Where a motor coil turns round the end of its stator tooth, something must keep the wire 1.5 mm from the steel and stop the turns from sliding off; with twelve teeth and two ends, that makes 720,000 pieces a year. Taking radii from the motor's axis and heights from the core's end face, the tooth is 2.5 mm wide between radii 10.5 and 15.7, the core's bore has a radius of 9.7, neighbouring teeth stand at 30 degrees, the housing leaves a radius of 17.75, and a 1.7 x 1 mm hole, long side across the tooth, lies at radius 17. A film 0.125 mm thick lines the slots, lies flat on both flanks of the tooth and stands 1.5 mm out of the core. The 0.27 mm wire builds up 2.6 mm deep, a ring-shaped circuit board has to rest 5 mm above the core, the winding runs at about 108 C on 200 V, and resin later fills the spaces.

At 200 V and 108 C the piece has to insulate, hold its shape under winding tension and resist flame. Glass-filled PBT V0 does this, and moulding suits 720,000 small pieces.

A crown 1.5 mm thick covers the tooth's end at its full 2.5 mm width. It's no wider than the tooth, so it takes the film, standing as high on both its sides, to give the wire its distance from the steel. Its upper edges have a 0.6 mm radius, so the wire isn't bent over a corner.

Two flanges hold the turns: 4.2 mm wide at the bore and 7.8 mm at the yoke, both narrow enough to clear the next tooth's. The coil reaches about 4.1 mm above the core, and the flanges reach 5 mm, so the board rests on them and not on wire.

A 1.6 x 0.9 mm peg, 1.4 mm long, enters the core's hole with 0.1 mm of play. Being oblong, it also limits how far the piece can turn, but the play still allows about 8 degrees each way, or nearly 1 mm at the bore. The films go in before winding, but they're thin and still loose in the slots, so they can't hold the crown against the pull of the first turns. The winding machine must hold the bore flange in line with the tooth until the first layer grips tooth and crown alike. The mould parts at the face on the core, and the flanges taper by 0.6 degrees above the crown.

The part in build123d (millimetres):

```python
"""End insulator. On the end of the tooth along +x: a crown for the wire between two flanges, and a peg."""

from build123d import *

LONG_DRAFT = 0.6
CORE_BORE = 19.4
TOOTH_W, TOOTH_TIP, TOOTH_ROOT = 2.5, 10.5, 15.7
PEG_R, PEG_HOLE, PEG_PLAY, PEG_L = 17, (1.7, 1), 0.1, 1.4
INSULATOR_T, INSULATOR_H, CROWN_R = 1.5, 5, 0.6  # with the film beside it, it keeps the wire 1.5 from the core's end
INSULATOR_END = 17.6
FLANGES = [(CORE_BORE / 2 + 0.05, TOOTH_TIP, 4.2), (TOOTH_ROOT, 16.7, 7.8)]  # from, to along the tooth, and width


def level(z):
    return Plane.XY.offset(z)


def insulator_flanges():
    with BuildSketch() as flanges:
        for start, end, width in FLANGES:
            with Locations(((start + end) / 2, 0)):
                Rectangle(end - start, width)
    return flanges.sketch


with BuildPart() as insulator:
    with Locations((TOOTH_TIP, 0)):
        Box(INSULATOR_END - TOOTH_TIP, TOOTH_W, INSULATOR_T, align=(Align.MIN, Align.CENTER, Align.MIN))
    fillet(insulator.edges().filter_by(Axis.X).group_by(Axis.Z)[-1], CROWN_R)
    extrude(insulator_flanges(), INSULATOR_T)
    extrude(level(INSULATOR_T) * insulator_flanges(), INSULATOR_H - INSULATOR_T, taper=LONG_DRAFT)
    with BuildSketch():
        with Locations((PEG_R, 0)):
            SlotOverall(*[size - PEG_PLAY for size in PEG_HOLE], rotation=90)
    extrude(amount=-PEG_L)

result = insulator.part
```
